Four of these a year carry the upright ring conveyor of a competition robot on its two side rails. Measure from the outer face of the conveyor's 6 mm side plate. The rail's centreline is 53.8 mm out and its outer face 66.5 mm out. Two 3 mm sheets lie on the rail's flat top, and the piece rests on the upper one. On the centreline both are open for an M5 bolt, whose thread is in the rail and points up. The plate has a 5.5 mm hole 10 mm above the upper sheet, and so 16 mm above the rail. When the arm motor on the conveyor stalls, one piece can see 260 N up or down at the plate. The robot runs indoors, and the conveyor must lift off with hand tools.

This is a short cantilever with a screw at each end, so a length of stock section does it. I saw 62 mm of 20 x 20 mm T-slot profile in 6063-T6, which stops 4.5 mm short of the rail's outer face. Half its height is 10 mm, so its core meets the plate's hole.

That core is tapped M5, 14 mm deep. An M5 x 16 screw through the 6 mm plate reaches 10 mm into it. A 5.5 mm cross hole at 53.8 mm takes the bolt down into the rail. It passes through the open slots above and below, so it removes only metal near the neutral axis. The slot is 6 mm wide, so a 9.5 mm bolt head would catch each lip by only 1.75 mm. A separate 3 mm aluminium cap with a 5.5 mm hole therefore lies on the piece and carries the head across the slot.

At most the bending is 260 N x 53.8 mm = 14 N m. On a section modulus of about 730 mm³ that is 19 MPa, far below the alloy's yield.

CAD program (FreeCAD, mm):

```python
"""Outrigger. It runs along z from the conveyor plate's outer face at z = 0; the brief's vertical, and so the rail's bolt, is along y."""

import FreeCAD as App
import Part
from FreeCAD import Vector

Y = Vector(0, 1, 0)
Z = Vector(0, 0, 1)
CLEAR = {3: 3.4, 4: 4.5, 5: 5.5, 2.9: 3.4, 3.5: 4}  # clearance holes
TAP_DEPTH = 14
BEARING_BODY = 6.35
STACK = 12.7
RAIL_W = 25.4
RAIL_IN = 130
RAIL_X = RAIL_IN + RAIL_W / 2
SLOT, SLOT_CORE = 20, 4.2  # T-slot profile 20 x 20, slot 6
SLOT_SIDE = [(10, 10), (3, 10), (3, 8.2), (5.5, 8.2), (5.5, 6.6), (2.8, 3.9), (-2.8, 3.9), (-5.5, 6.6), (-5.5, 8.2), (-3, 8.2), (-3, 10)]
STACK_X = 6.5 * STACK  # from the robot's middle to the inner face of the bearings in the conveyor's side plates
PLATE_OUT = STACK_X + BEARING_BODY
OUTRIGGER_L = 62


def rod(d, start, way, length):
    """A cylinder that runs from start along way."""
    return Part.makeCylinder(d / 2, length, Vector(*start), way)


SLOT_OUTLINE = [(x * c - y * s, x * s + y * c) for c, s in ((1, 0), (0, 1), (-1, 0), (0, -1)) for x, y in SLOT_SIDE]
length = OUTRIGGER_L
cross_hole = RAIL_X - PLATE_OUT

points = [Vector(x, y, 0) for x, y in SLOT_OUTLINE]
bar = Part.Face(Part.makePolygon(points + points[:1])).extrude(Z * length)
bar = bar.cut(rod(SLOT_CORE, (0, 0, 0), Z, length))
bar = bar.cut(rod(5, (0, 0, 0), Z, TAP_DEPTH))
if cross_hole:
    bar = bar.cut(rod(CLEAR[5], (0, SLOT / 2, cross_hole), -Y, SLOT))
else:
    bar = bar.cut(rod(5, (0, 0, length), -Z, TAP_DEPTH))

result = bar.removeSplitter()
Part.show(result)
```
